This part mounts an encoder's glass disc on the end of a servo motor's shaft. Quantity: 40,000 a year. Heights are from the shaft's end shoulder, which is 14 mm across.

Above the shoulder the shaft has a 7.99 mm tail, 6.5 mm long, with an M3 thread in its end. A 1.5 mm dowel at radius 5.5 mm stands 2 mm out of the shoulder. Fixed parts surround the shaft: a 15 mm hole up to 2.5 mm, then a 16 mm hole up to 4.5 mm.

The disc is glass, 42 mm across and 1 mm thick, with a 14 mm bore. Its upper face must lie at 9.5 mm, since the sensors above read it across 1 mm of air. It is shifted under a camera until its track runs true, and must then stay put. A fixed circuit board begins at 11.5 mm, with a 10 mm hole on the axis. Speeds go to 3000 rpm, temperatures to about 90 °C.

Glass bonded to metal suffers when the two grow differently. Ferritic 430 stainless grows nearly as glass does and won't rust beside the track, so I turn the hub from that.

The 14 mm body passes the 15 mm hole with 0.5 mm all round. Above the fixed parts it widens to a 26 mm flange that supports the disc. The disc rests on a narrow land, 17 mm across, at 8.5 mm, which puts its upper face at 9.5 mm. Outside the land the flange is 0.1 mm lower, and that gap holds the adhesive, so the glue's thickness doesn't change the disc's height.

The pilot is 13.6 mm in the disc's 14 mm bore: 0.2 mm each way to centre the track before the glue is cured.

The hub ends at 10 mm, 1.5 mm under the board. An M3 screw through its 3.4 mm hole clamps it to the shoulder, and a 1.6 mm hole over the dowel keeps its angle. The disc's seat is turned in a second chucking, true to the body.

The part in OpenSCAD (millimetres):

```openscad
/* Encoder hub. The disc lies on the land, which holds its track at the heads' read gap, and is bonded in the gap round it; ferritic steel grows nearly as the glass does. */

$fn = 96;

FRAME_AT = 19;
FRAME_L = 62.5;
BRACKET_AT = FRAME_AT + FRAME_L;
NECK_SEAT = 40;
TAIL_D = 8;
TAIL_AT = 119;
TAIL_L = 6.5;
HUB_D = 14;
HUB_FLANGE_D = 26;
HUB_PILOT_L = 1.5;
HUB_FLANGE_T = 2;
HUB_LAND_D = 17;
DISC_BORE = 14;
DISC_T = 1;
HUB_HOLE = 3.4;
DISC_PLAY = 0.4;
GLUE_GAP = 0.1;
DOWEL_L = 5;
DOWEL_R = 5.5;
DOWEL_DEPTH = 3;
DOWEL_HOLE = 1.6;
BASE_AT = BRACKET_AT + NECK_SEAT;
BASE_H = 9;
BOARD_AT = BASE_AT + BASE_H;
READ_HEAD_T = 1;
READ_GAP = 1;
HUB_SEAT = BOARD_AT - READ_HEAD_T - READ_GAP - DISC_T - TAIL_AT;
HUB_L = HUB_SEAT + HUB_PILOT_L;

bore = TAIL_D / 2;
body = HUB_D / 2;
flange = HUB_FLANGE_D / 2;
seat = (DISC_BORE - DISC_PLAY) / 2;
fillet_r = 0.2;  // under the flange

// Points on an arc round c, from angle a0 to a1
function arc(c, r, a0, a1, n = 12) =
    [for (i = [0:n]) let (a = a0 + (a1 - a0) * i / n) c + r * [cos(a), sin(a)]];

module hub_profile() {
    polygon(concat(
        [[bore + 0.3, 0], [body, 0]],
        arc([body + fillet_r, HUB_SEAT - HUB_FLANGE_T - fillet_r], fillet_r, 180, 90),
        [
            [flange, HUB_SEAT - HUB_FLANGE_T],
            [flange, HUB_SEAT - GLUE_GAP],
            [HUB_LAND_D / 2 + 0.3, HUB_SEAT - GLUE_GAP],
            [HUB_LAND_D / 2, HUB_SEAT],
            [seat, HUB_SEAT],
            [seat, HUB_L - 0.3],
            [seat - 0.3, HUB_L],
            [HUB_HOLE / 2, HUB_L],
            [HUB_HOLE / 2, TAIL_L + 0.5],
            [bore, TAIL_L + 0.5],
            [bore, 0.3]
        ]
    ));
}

difference() {
    rotate_extrude() hub_profile();
    translate([DOWEL_R, 0, 0])
        cylinder(d = DOWEL_HOLE, h = 2 * (DOWEL_L - DOWEL_DEPTH + 0.15), center = true);
}
```
